- Carries one pair of road wheels of a tracked robot and swings on a fixed pin. Datum: the pin's axis.
- Pin: 32 mm, with two flanged bushes, 36 mm outside, 26 mm long, flanges 2 mm. Arm and flanges have 60.4 mm between the pin's shoulder and its washer. The bushes need grease.
- Wheel axle: 122 mm behind and 137 mm below, in two 6204 bearings (47 x 14 mm) with an 18 mm collar between.
- Rubber spring: 56 mm in diameter, standing upright 120 mm behind on a seat 55 mm below. A steel bump stop centres it and ends the rise; its 10 mm shank, 9 mm long, is pressed into the seat.
- A 16 mm stop pin, 30 mm behind and 38 mm below, ends the droop.
- Swing: 5° down, 15° up.
- Load: 0.56 kN standing, up to 2.4 kN sideways at the ground, 118 mm below the axle.
- Wheels 100 mm apart. Wet grit. 80 a year.

Side load twists this arm, so I make it as wide as the pin allows: 56 mm, which leaves 0.4 mm of play with the flanges. It is milled from 6061-T6. All three large bores are cut from one side in one set-up, which keeps the axle parallel to the pivot.

The axle bore is open on one side. The bearings go in against a 5 mm lip, and a circlip groove closes the other end. The wall round them is 7.5 mm.

The spring stands on a flat pad as wide as the arm, with a 10 mm hole for the bump stop's shank. Below the pad a window goes right through and saves weight. It leaves 10 mm under the spring and a diagonal leg of at least 13 mm between pivot and axle.

An M6 thread from the top reaches the pivot bore between the bushes, for grease.

The model, in build123d:

```python
"""Trailing arm. The pin's axis is z; x points forward and y up."""

import math
from functools import cache
from build123d import *

BEARINGS = {"6004": (20, 42, 12, 27), "6204": (20, 47, 14, 28.6), "6205": (25, 52, 15, 33.6), "6206": (30, 62, 16, 40), "7202": (15, 35, 11, 22)}  # bore, outside, width, inner ring
SEAT_FIT = 0.005
BELT_T = 6
LUG_H = 12
WHEEL_D = 200
WHEEL_Z = WHEEL_D / 2 + BELT_T + LUG_H
TRAIL, PIVOT_Z, ARM_W, ARM_BOSS, ARM_EYE = 122, 255, 56, 24, 31
STOP_PIN = (-30, -38)
STOP_PIN_D = 16
PAD_Z = 200
SPRING_BACK = 120
ARM_BUSH = (36, 26, 42, 2)
AXLE_COLLAR = 18
AXLE_BEARING = AXLE_COLLAR / 2 + BEARINGS["6204"][2]
X, Y, Z = Vector(1, 0, 0), Vector(0, 1, 0), Vector(0, 0, 1)
UP = (Align.CENTER, Align.CENTER, Align.MIN)


def place(origin, z=Z, x=None):
    """A place whose own z points along z."""
    z = Vector(z).normalized()
    return Location(Plane(origin, x or (Y if abs(z.X) > 0.5 else X), z))


def outline(*corners, on=Plane.XY):
    """A flat face through corners (x, y) or (x, y, radius)."""
    face = Face(Wire.make_polygon([(c[0], c[1], 0) for c in corners]))
    for c in corners:
        if len(c) > 2:
            face = face.fillet_2d(c[2], [min(face.vertices(), key=lambda v: math.dist((v.X, v.Y), c[:2]))])
    return on.location * (face if face.normal_at().Z > 0 else -face)


@cache
def make_trailing_arm():
    eye, pad = (-TRAIL, WHEEL_Z - PIVOT_Z), PAD_Z - PIVOT_Z
    back, low, seat = eye[0] - ARM_EYE, eye[1] - ARM_EYE, BEARINGS["6204"][1] / 2 - SEAT_FIT
    with BuildPart() as arm:
        with BuildSketch():
            add(outline((back, low, 28), (-107, low, 28), (ARM_BOSS, -8, 20), (ARM_BOSS, ARM_BOSS, 14), (-10, ARM_BOSS, 10), (-78, pad, 12), (back, pad, 4)))
            add(outline((back + 10, pad - 10, 11), (-40, pad - 10, 11), (-79, -106, 11), (back + 10, -106, 11)), mode=Mode.SUBTRACT)
            Circle(ARM_BUSH[0] / 2, mode=Mode.SUBTRACT)
            with Locations(STOP_PIN):
                Circle(STOP_PIN_D / 2 - SEAT_FIT, mode=Mode.SUBTRACT)  # right through: the stop pin is pressed in on the side that faces the robot's hull, which differs between left and right
        extrude(amount=ARM_W / 2, both=True)
        with Locations(eye):
            Hole(seat - 3, ARM_W)
            with Locations((0, 0, -AXLE_BEARING)):
                Cylinder(seat, ARM_W, align=UP, mode=Mode.SUBTRACT)
            with Locations((0, 0, AXLE_BEARING)):
                Cylinder(49.5 / 2, 1.85, align=UP, mode=Mode.SUBTRACT)  # groove to DIN 472
        top = arm.edges().group_by(Axis.Z)[-1].filter_by(GeomType.CIRCLE).filter_by(lambda e: e.is_closed)
        chamfer(top + arm.edges().group_by(Axis.Z)[0].filter_by(lambda e: e.is_closed), 0.5)
        with Locations(place((0, ARM_BOSS, 0), Y)):
            Hole(3, ARM_BOSS)  # M6: the pivot is greased through it
        with Locations(place((-SPRING_BACK, pad, 0), Y)):
            Hole(5, 12)  # H7 for the bump stop
    return arm.part


result = make_trailing_arm()
```
